On top of a damper's base valve we need a one-way flap. Zero is the valve's flat top face, inside a 27 mm cylinder.

Two ring-shaped grooves open in that face, each 2.4 mm wide: one at 6.6 mm radius, fed by four 2 mm ports, the other at 10 mm radius. Oil going down must always reach the inner groove but never pass the flap into the outer, except through a 0.2 mm deep bleed notch that joins the two. Oil coming up through the outer groove must pass with hardly any resistance, up to 113 cm³/s, and the flap must shut again by itself.

An 8 mm rivet shank stands in the centre. The part is clamped by a shim, 10.2 mm across and 0.3 mm thick, with a 24 mm stop washer above it. Pressure from above stays under 65 bar. Quantity: 20,000 a year, working in oil from -40 to 80 °C.

One stamping can be hub, spring and valve at once. It is blanked from 0.2 mm spring strip, 24 mm across with an 8.1 mm bore, and tumbled free of burrs.

Four slits, 0.7 mm wide, divide it: two at 6 mm radius and two at 7.8 mm, turned by 90 degrees. Between them lies a ring 1.1 mm wide, joined to the hub and to the outer ring by two bridges each. It twists and bends easily, so the outer ring lifts almost flat until the washer stops it at 0.3 mm.

The slits also keep the inner groove open. The inner pair alone gives 23 mm², against 12.6 mm² in the four ports.

The outer ring covers the outer groove with at least 0.6 mm to spare on each side. As a simply supported strip over 2.4 mm, it sees 0.75 × 6.5 × 2.4² / 0.2² = 700 MPa at 65 bar, which hard spring strip stands.

The model, in FreeCAD:

```python
"""Intake disc."""

import math

import FreeCAD as App
import Part
from FreeCAD import Vector

VALVE_BORE = 8.1
DISC_D = 24
DISC_T = 0.2
SLIT_W, SLIT_ARC, SLIT_RADII = 0.7, 152, (6, 7.8)  # part the intake disc into hub, spring and valve ring


def polar(radius, angle):
    a = math.radians(angle)
    return Vector(radius * math.cos(a), radius * math.sin(a), 0)


def arc_slot(radius, angle, width, height, turn=0):
    inner, outer = radius - width / 2, radius + width / 2
    start, end = turn - angle / 2, turn + angle / 2
    end_tip = polar(radius, end) + polar(width / 2, end + 90)
    start_tip = polar(radius, start) + polar(width / 2, start - 90)
    arcs = [
        Part.Arc(polar(outer, start), polar(outer, turn), polar(outer, end)),
        Part.Arc(polar(outer, end), end_tip, polar(inner, end)),
        Part.Arc(polar(inner, end), polar(inner, turn), polar(inner, start)),
        Part.Arc(polar(inner, start), start_tip, polar(outer, start)),
    ]
    wire = Part.Wire([arc.toShape() for arc in arcs])
    return Part.Face(wire).extrude(Vector(0, 0, height))


def make_valve_disc():
    return Part.makeCylinder(DISC_D / 2, DISC_T).cut(Part.makeCylinder(VALVE_BORE / 2, DISC_T))


disc = make_valve_disc()
for radius, turn in zip(SLIT_RADII, (0, 90)):
    for side in (0, 180):
        disc = disc.cut(arc_slot(radius, SLIT_ARC, SLIT_W, DISC_T, turn + side))

result = disc
Part.show(result)
```
